This part closes the belt drive at the left end of a robot vacuum's brush head and carries that end's hinge. Distances out are from the plate it closes against; the rest are from the brush's axis. The brush gear runs on a 3 mm pin, 18 mm long, that starts 4.6 mm out and that this part must hold. A 3 mm idler pin, fixed in the plate, ends 21 mm out, 11.7 mm behind and 10.5 mm above. The motor's pulley ends 17.4 mm out, 30.9 mm behind and 27.8 mm above, and must not creep off its shaft. Screw bosses 9 mm high stand 36 mm behind and 2 mm above, and 8.5 mm ahead and 18.5 mm above. The hinge is a 6.25 mm saddle 45.5 mm behind and 9 mm above, in a wall 26.8 mm out. Gear teeth push with up to 13 N. Hair must stay out; below, the head's own sole, its inner face 12 mm under the brush's axis, shuts the drive. 30,000 a year.

Three shafts end here, so the cover is a bearing plate as much as a lid. Its end wall is 2 mm thick and unbroken round the drive except for two screw holes. The brush gear's pin is pressed 4.9 mm deep into a boss. The idler's pin is already fixed at its other end, so its hole here is 3.05 mm, loose enough to find as the cover goes on. A short stub stands 0.6 mm from the motor's pulley and keeps it on its shaft.

The hinge is a 6 mm trunnion, with an 8 mm shoulder that leaves 0.35 mm to the wall. It is moulded in one with the end wall, so no pivot can work loose.

PC-ABS with side walls of 1.9 mm at the end wall and 1.5 mm at the rim is tough enough. The mould opens along the brush's axis, which forms every boss and hole without a slide. Two screws sit deep in wells, clear of the wall.

The model, in FreeCAD:

```python
"""Drive cover, placed as in the robot lying on its top: +x points out, +y ahead and +z out of its underside, toward the floor in use.
The plate's face is x = 83; the brush's axis is y = -37.5, z = 69."""

import math
import FreeCAD as App
import Part
from FreeCAD import Vector

THIN = 1.8  # the smaller mouldings
DRAFT = 0.6
TAPER = 1
COVE_S = 0.9
ROOT_S = 0.5
CLEAR_S = 2.4
R = 175
HINGE_Y = -83
HINGE_Z = 60
HINGE_D = 6
SHOULDER_D, SHOULDER_X = 8, 109.5  # on the trunnions, 0.35 from the pocket's walls
HEAD_W, HEAD_Z, HEAD_SOLE, HEAD_BACK, FLANGE_Y = 107, 75, 83, -87.3, -79.3
SOLE_LINE = [(-12.5, HEAD_Z), (-12.7, 80), (-16, HEAD_SOLE, 2), (-58.5, HEAD_SOLE, 6), (-77.8, 78.3, 1.5), (-79, HEAD_Z)]
BRUSH_Y = -37.5
BRUSH_Z = 69
PLATE_X, DRIVE_END = (81, 83), 104.6
BRUSH_STAGE = (0.7, 13, 32)
BELT_W = 6
BELT_C = 25.87
DRIVE_ANGLE = 42
BRUSH_MESH = BRUSH_STAGE[0] * (BRUSH_STAGE[1] + BRUSH_STAGE[2]) / 2
IDLER, BRUSH_MOTOR = [(BRUSH_Y - s * math.cos(math.radians(DRIVE_ANGLE)), BRUSH_Z - s * math.sin(math.radians(DRIVE_ANGLE))) for s in (BRUSH_MESH, BRUSH_MESH + BELT_C)]
BELT_X = 96
DRIVE_PIN = 3
GEAR_PIN_X, GEAR_PIN_L = 87.6, 18  # the pin steadies the brush gear, and its tip takes the gear's thrust
BELT_EDGES = (BELT_X - BELT_W / 2 - 0.4, BELT_X + BELT_W / 2 + 0.4)
DRIVE_SCREWS, DRIVE_SEAT = [(-73.5, 67), (-29, 50.5)], 92
AXIAL = App.Placement(Vector(0, 0, 0), App.Rotation(Vector(1, 1, 1), 120))  # z along the product's x


def polar(r, angle, about=(0, 0)):
    return about[0] + r * math.cos(math.radians(angle)), about[1] + r * math.sin(math.radians(angle))


def turns(corners):
    """Each corner with its radius, the directions into and out of it, and the angle between them."""
    spots = [Vector(c[0], c[1], 0) for c in corners]
    for k, spot in enumerate(spots):
        into, out = (spot - spots[k - 1]).normalize(), (spots[(k + 1) % len(spots)] - spot).normalize()
        yield spot, corners[k][2] if len(corners[k]) > 2 else 0, into, out, math.atan2(into.cross(out).z, into.dot(out))


def grown(corners, by):
    """The outline moved outward."""
    hand, moved = math.copysign(1, sum(t[4] for t in turns(corners))), []
    for spot, r, into, out, turn in turns(corners):
        spot = spot + Vector(into.y + out.y, -into.x - out.x, 0) * (hand * by / (1 + math.cos(turn)))
        moved.append((spot.x, spot.y, r and max(r + by * math.copysign(1, turn * hand), 0.2)))
    return moved


def outline(corners, z=0.0):
    """A closed line through corners (x, y) or (x, y, radius)."""
    bends, edges = [], []
    for spot, r, into, out, turn in turns(corners):
        spot, reach = spot + Vector(0, 0, z), r * math.tan(abs(turn) / 2)
        middle = spot + (out - into).normalize() * (r * (1 / math.cos(turn / 2) - 1)) if r else None
        bends.append((spot - into * reach, middle, spot + out * reach))
    for k, (start, middle, end) in enumerate(bends):
        following = bends[(k + 1) % len(bends)][0]
        if middle is not None:
            edges.append(Part.Arc(start, middle, end).toShape())
        if (following - end).Length > 1e-5:
            edges.append(Part.LineSegment(end, following).toShape())
    return Part.Wire(edges)


def rect(x0, x1, y0, y1):
    return [(x0, y0), (x1, y0), (x1, y1), (x0, y1)]


def band(circles):
    """The outline of a band laid anticlockwise round circles (x, y, r)."""
    leaves = [math.atan2(b[1] - a[1], b[0] - a[0]) - math.acos((a[2] - b[2]) / math.dist(a[:2], b[:2])) for a, b in zip(circles, circles[1:] + circles[:1])]
    corners = []
    for k, (x, y, r) in enumerate(circles):
        arc = (leaves[k] - leaves[k - 1]) % math.tau
        corners += [(*polar(r / math.cos(arc / 4), math.degrees(leaves[k - 1] + arc * f), (x, y)), r) for f in (0.25, 0.75)]
    return corners


def prism(corners, z0, z1, draft=0.0, grow=0.0):
    """An extrusion from z0 to z1 that narrows by its draft."""
    first = outline(grown(corners, grow), z0)
    if not draft:
        return Part.Face(first).extrude(Vector(0, 0, z1 - z0))
    last = outline(grown(corners, grow - abs(z1 - z0) * math.tan(math.radians(draft))), z1)
    return Part.makeLoft([first, last], True, True)


def block(x0, x1, y0, y1, z0, z1):
    return Part.makeBox(x1 - x0, y1 - y0, z1 - z0, Vector(x0, y0, z0))


def across(corners, x0, x1, draft=0.0, grow=0.0):
    """An extrusion along x of corners (y, z)."""
    return prism(corners, x0, x1, draft, grow).transformed(AXIAL.toMatrix())


def post(at, d, z0, z1, draft=0.0):
    """A round boss or hole of diameter d at z0, which narrows by its draft."""
    long = abs(z1 - z0)
    base = Vector(at[0], at[1], min(z0, z1))
    if not draft:
        return Part.makeCylinder(d / 2, long, base)
    wide, narrow = d / 2, d / 2 - long * math.tan(math.radians(draft))
    if z1 > z0:
        return Part.makeCone(wide, narrow, long, base)
    return Part.makeCone(narrow, wide, long, base)


def rod(at, d, x0, x1, draft=0.0):
    """The same along x, at (y, z)."""
    return post(at, d, x0, x1, draft).transformed(AXIAL.toMatrix())


def coved(hollow, radius, end=0):
    """A hollow whose floor, its first or its last face along z, is blended into its walls."""
    floor = sorted(hollow.Faces, key=lambda f: f.CenterOfMass.z)[end]
    return hollow.makeFillet(radius, floor.Edges)


BRUSH = (BRUSH_Y, BRUSH_Z)
DRIVE = band([(*BRUSH, 14.4), (*DRIVE_SCREWS[0], 5.5), (HINGE_Y, HINGE_Z, 4.2), (*BRUSH_MOTOR, 14), (*DRIVE_SCREWS[1], 5.5)])


def sole(inset, x0, x1, line=SOLE_LINE, draft=0.0, foot=0.0):
    """What lies under the head's sole between x0 and x1, moved inward by inset; its foot reaches into the wall that carries it."""
    low = HEAD_Z - 2 * inset - foot
    return across([(line[0][0], low), *line[1:-1], (line[-1][0], low)], x0, x1, draft, -inset)


def trunnion(side):
    """The head's pivot and the shoulder that keeps it in its saddle."""
    return [rod((HINGE_Y, HINGE_Z), d, side * (HEAD_W - 1), side * end, DRAFT) for d, end in ((HINGE_D, HEAD_W + 5.5), (SHOULDER_D, SHOULDER_X))]


def trunnion_core(side):
    return rod((HINGE_Y, HINGE_Z), HINGE_D - 3.4, side * (HEAD_W + 6), side * (HEAD_W - 0.4), DRAFT)


p1 = PLATE_X[1]
room = sole(THIN, p1 - 1, DRIVE_END + 1, draft=DRAFT).fuse([
    block(0, R, FLANGE_Y + 0.2, R, 0, HEAD_Z),
    block(0, R, -R, R, 0, HEAD_Z - 2.2),
]).removeSplitter()

cover = across(DRIVE, DRIVE_END + 0.1, p1, DRAFT)
hollow = coved(prism(DRIVE, p1 - 1, DRIVE_END, DRAFT, -1.7), COVE_S, -1)
cover = cover.cut(hollow.transformed(AXIAL.toMatrix()))
cover = cover.common(room).removeSplitter()
cover = cover.cut(across(rect(BRUSH_Y - 9.5, BRUSH_Y + 7.5, HEAD_Z + 1, HEAD_SOLE), p1 - 1, DRIVE_END + 0.1, TAPER))  # here the sole shuts the drive
cover = cover.fuse([
    across(DRIVE, DRIVE_END + 0.1, HEAD_W - 0.4).common(block(0, R, -R, R, 0, HEAD_Z)),
    sole(0, DRIVE_END + 0.1, HEAD_W - 0.4, draft=25, foot=1),
    across(rect(HEAD_BACK, -13, HEAD_Z - 10, HEAD_Z), DRIVE_END + 0.1, HEAD_W - 0.4),
]).removeSplitter()
cover = cover.fuse(trunnion(1) + [rod(at, 8.8, HEAD_W - 1, DRIVE_SEAT, TAPER) for at in DRIVE_SCREWS]).removeSplitter()

boss_d = DRIVE_PIN + 3.4
bosses = [rod(at, boss_d, HEAD_W - 1, BELT_X + 4.7, DRAFT) for at in (IDLER, BRUSH)]
cover = cover.fuse(bosses).removeSplitter()
# the bosses' roots on the drive's floor
centres = [Vector(DRIVE_END, *at) for at in (IDLER, BRUSH)]
roots = [
    e for e in cover.Edges
    if isinstance(e.Curve, Part.Circle)
    and e.Curve.Radius < boss_d / 2 + 0.01
    and any(e.Curve.Center.distanceToPoint(c) < 0.01 for c in centres)
]
cover = cover.makeFillet(ROOT_S, roots)

cover = cover.fuse(rod(BRUSH_MOTOR, 3.6, HEAD_W - 1, BELT_EDGES[1] + 1.6, TAPER)).removeSplitter()  # keeps the motor's pulley on its shaft
cover = cover.cut([
    rod(IDLER, DRIVE_PIN + 0.05, p1, DRIVE_END + 0.4),
    rod(BRUSH, DRIVE_PIN - 0.03, p1, GEAR_PIN_X + GEAR_PIN_L),
    trunnion_core(1),
])
for at in DRIVE_SCREWS:
    cover = cover.cut([rod(at, 5, HEAD_W, DRIVE_SEAT + 1.5, DRAFT), rod(at, CLEAR_S, p1, HEAD_W)])

result = cover.removeSplitter()
Part.show(result)
```
